Each side of a small ball bearing has a rubber lip that needs a stiff carrier; at two per bearing that makes 100,000 carriers a year. Positions are from the bearing's centre plane. The carrier rests on a shoulder of the outer ring at 5 mm, in a recess 40.8 mm across. A steel guard presses on its edge from outside, and the guard's upright wall leaves 37 mm free inside it. The ball cage, 35 mm across, turns inside and reaches out to 4.9 mm from the centre plane. The rubber is moulded on and has to reach the inner ring's land, 28 mm across, touching it 9 mm out. Grease and some damp are present.

The carrier only has to stay flat and hold rubber, so thin DC01 strip is enough: 0.38 mm, blanked, drawn, pierced and zinc plated.

A flat disc on the 5 mm shoulder would run 0.1 mm from the cage. The middle is therefore dished outward, and its underside lies 6.6 mm from the centre plane, 1.7 mm beyond the cage's back. That also brings the rubber closer to where it must rub.

The rim is 40.6 mm across, an easy fit in the recess, and stays flat where the guard clamps it. The step lies inside the guard's wall. The 32 mm hole leaves 2 mm all round to the land for the rubber to bridge. It is pierced after drawing, so the draw can't pull it out of round.

The model, in CadQuery:

```python
"""Seal washer."""

import math

import cadquery as cq

GUARD_D = 37.8
SHEET = 0.38
DRAW_R = 1
WASHER_HOLE = 32
WASHER_FLAT_D = 35.6
WASHER_D = 40.6
SEAL_Z = 5
WASHER_Z = 7

# A dished washer that carries the lip
top, foot = WASHER_Z - SHEET / 2, SEAL_Z + SHEET / 2
slope = math.atan2(top - foot, GUARD_D / 2 - SHEET - WASHER_FLAT_D / 2)
setback = DRAW_R * math.tan(slope / 2)

# Centres of the two bends, and their inner and outer radii
top_x, top_z = WASHER_FLAT_D / 2 - setback, top - DRAW_R
foot_x, foot_z = GUARD_D / 2 - SHEET + setback, foot + DRAW_R
r_in, r_out = DRAW_R - SHEET / 2, DRAW_R + SHEET / 2
s, c = math.sin(slope), math.cos(slope)

result = (
    cq.Workplane("XZ")
    .moveTo(WASHER_HOLE / 2, WASHER_Z)
    .lineTo(top_x, WASHER_Z)
    .tangentArcPoint((top_x + r_out * s, top_z + r_out * c), relative=False)
    .lineTo(foot_x - r_in * s, foot_z - r_in * c)
    .tangentArcPoint((foot_x, foot_z - r_in), relative=False)
    .lineTo(WASHER_D / 2, SEAL_Z + SHEET)
    .lineTo(WASHER_D / 2, SEAL_Z)
    .lineTo(foot_x, SEAL_Z)
    .tangentArcPoint((foot_x - r_out * s, foot_z - r_out * c), relative=False)
    .lineTo(top_x + r_in * s, top_z + r_in * c)
    .tangentArcPoint((top_x, top_z + r_in), relative=False)
    .lineTo(WASHER_HOLE / 2, WASHER_Z - SHEET)
    .close()
    .revolve(360, (0, 0, 0), (0, 1, 0))
)
```
